Each sprung drive wheel of our tug slides on two upright rods. Design the piece that holds the rods' lower ends; two per vehicle, 400 a year.

The rods are 16 mm, hardened, tapped M6 in their ends, and stand 110 mm apart, 166 mm from the vehicle's centre line. The sliding carrier's bores vary a little in spacing, and it must not bind. The piece rests on a 3 mm base plate that can be drilled and is open from below.

Room is tight. At full droop the carrier comes down to 14 mm above the base plate. A gearbox face passes at 149 mm from the centre line, and a wall stands at 185. Lengthwise there are 80 mm free each way from the axle, which lies midway between the rods.

If one wheel lifts a side of the laden vehicle, the two rods together pull upward with about 790 N.

The gap between gearbox and wall is 36 mm and the height under the carrier 14 mm. A sawn flat bar of S235, 30 × 12 mm and 148 mm long, fits with 2 mm to the gearbox, 4 mm to the wall and 2 mm under the carrier.

Both rods stand in seats 4 mm deep. One seat is round and locates its rod. The other is a slot, 0.5 mm longer each way, so the second rod can settle to the carrier's own spacing before it is tightened. Each rod is held by an M6 button-head screw from below, its 3.3 mm head sunk in a 12 mm counterbore 4 mm deep, so the bar lies flat on the base plate.

Two M6 threads, 30 mm each side of the middle, take the screws through the base plate. With 395 N at each rod and a 25 mm lever, the section at those threads sees 9,875 / (24 × 12² / 6) = 17 MPa.

Seats, threads and counterbores are milled.

The model, in CadQuery:

```python
"""Foot bar. The origin lies on top of the base plate, midway between the rods and 166 from the vehicle's centre line; z runs up, and -x to the vehicle's front."""

import cadquery as cq

SIDES = (-1, 1)  # left, right; front, back
WIDE = 7  # clearance hole for M6, ISO 273 coarse: the screw can shift 0.5 each way with its rod
LEAD = 0.5
CARRIER_L = 148
ROD_X = 55
ROD_D = 16
ROD_SEAT = 4
ROD_FLOAT, ROD_SCREW_SEAT = 0.5, (12, 4)  # the front rod's seat is a slot: its screw is tightened last, with the carrier on the rods
BAR_W = 30
BAR_T = 12
FOOT_SCREWS = 30


def guide_bar(reach):
    """A bar that holds the ends of both guide rods; its seats open toward +z, and the one at -x is a slot."""
    return (
        cq.Workplane("XY")
        .moveTo((reach - CARRIER_L / 2) / 2, 0)
        .rect(reach + CARRIER_L / 2, BAR_W)
        .extrude(BAR_T)
        .faces(">Z")
        .workplane(origin=(0, 0, 0))
        .moveTo(ROD_X, 0)
        .circle(ROD_D / 2)
        .moveTo(-ROD_X, 0)
        .slot2D(2 * ROD_FLOAT + ROD_D, ROD_D)
        .cutBlind(-ROD_SEAT)
        .faces(">Z")
        .edges("not(<X or >X or <Y or >Y)")
        .chamfer(LEAD)
        .faces("<Z")
        .workplane(origin=(0, 0, 0))
        .pushPoints([(e * ROD_X, 0) for e in SIDES])
        .cboreHole(WIDE, *ROD_SCREW_SEAT)
    )


result = (
    guide_bar(CARRIER_L / 2)
    .faces(">Z")
    .workplane(origin=(0, 0, 0))
    .pushPoints([(e * FOOT_SCREWS, 0) for e in SIDES])
    .hole(6)
)
```
